The plate stage has two axes. This part rides sideways on the lower one and carries the upper one, the drawer. Take x from its centreline and y to the back from mid-chamber, in mm. The chamber's walls are at y ±186.

- Below: two carriages at y −150 and 80, each with M3 threads, 3.5 deep, on a 20 square.
- Above: a rail 12 wide and 290 long, centred on y −39, with twelve M3 screws at pitch 25. Its carriage is 27 wide and runs 3 above the rail's seat.
- The plate carrier must sit 18 above the lower carriages; rail and carriage take up 13 of that.
- Motor bracket: M3 screws from above at (±9, 111).
- Drive nut's block on top, x −15 to −5, y 146 to 182, with M3 threads underneath at (−10, 150.5) and (−10, 177.5). The nut's flange hangs down beyond x −15.

With the drawer out, 10 N may press at y −266. 200 a year.

The height budget leaves 18 − 13 = 5 mm for this part, so it is a flat strip of 6061-T6, 30 × 5 × 367 mm. I saw it from bar, mill the holes and anodise it. The left edge has to end at x = −15, where the nut's flange hangs down, and 30 mm is the symmetrical width. The length covers the rail in front and the nut's block behind, and clears the chamber's walls by 2 and 3 mm.

The worst load is a hand on the open drawer, 116 mm in front of the first carriage. Beside that carriage's screw holes 23.2 mm of width remains, so the stress is 6 × 10 × 116 / (23.2 × 5²) = 12 MPa, even without the rail's help.

Rail and bracket screw into M3 threads through the strip, for 9 and 10 turns. The lower carriages and the nut's block get plain 3.4 mm holes. The carriage holes lie 10 mm off centre, beside the rail, where low screw heads fit under the upper carriage.

CAD program (FreeCAD, mm):

```python
"""Cross slide."""

import FreeCAD as App
import Part
from FreeCAD import Vector

RAIL_PITCH = 25
Y_RAIL = 290
X_RAILS_AT = [(8.5, -150), (8.5, 80)]
Y_RAIL_Y = -39
SLIDE_W = 30
SLIDE_T = 5
SLIDE_Y = (-184, 183)
BLOCK_PITCH = 27
X_SCREW_Y = 164
X_BLOCK = -10
BRACKET_Y = 107
BRACKET_T = 8
BRACKET_HOLES = (-9, 9)


def square(pitch, x=0, y=0):
    return [(x + u * pitch / 2, y + v * pitch / 2) for u in (-1, 1) for v in (-1, 1)]


def bore(d, depth, at):
    x, y = at
    return Part.makeCylinder(d / 2, depth, Vector(x, y, -depth))


def rail_holes(length):
    count = (length - 10) // RAIL_PITCH + 1
    return [(k - (count - 1) / 2) * RAIL_PITCH for k in range(count)]


SLIDE_RAIL_HOLES = [(0, Y_RAIL_Y + y) for y in rail_holes(Y_RAIL)]
SLIDE_FIXINGS = [at for _, y in X_RAILS_AT for at in square(20, 0, y)]
SLIDE_BRACKET = [(x, BRACKET_Y + BRACKET_T / 2) for x in BRACKET_HOLES]
SLIDE_UPRIGHTS = [(X_BLOCK, X_SCREW_Y + side * BLOCK_PITCH / 2) for side in (-1, 1)]

slide = Part.makeBox(
    SLIDE_W, SLIDE_Y[1] - SLIDE_Y[0], SLIDE_T, Vector(-SLIDE_W / 2, SLIDE_Y[0], -SLIDE_T)
)
holes = [bore(3, SLIDE_T, at) for at in SLIDE_RAIL_HOLES + SLIDE_BRACKET]
holes += [bore(3.4, SLIDE_T, at) for at in SLIDE_FIXINGS + SLIDE_UPRIGHTS]

result = slide.cut(holes)
Part.show(result)
```
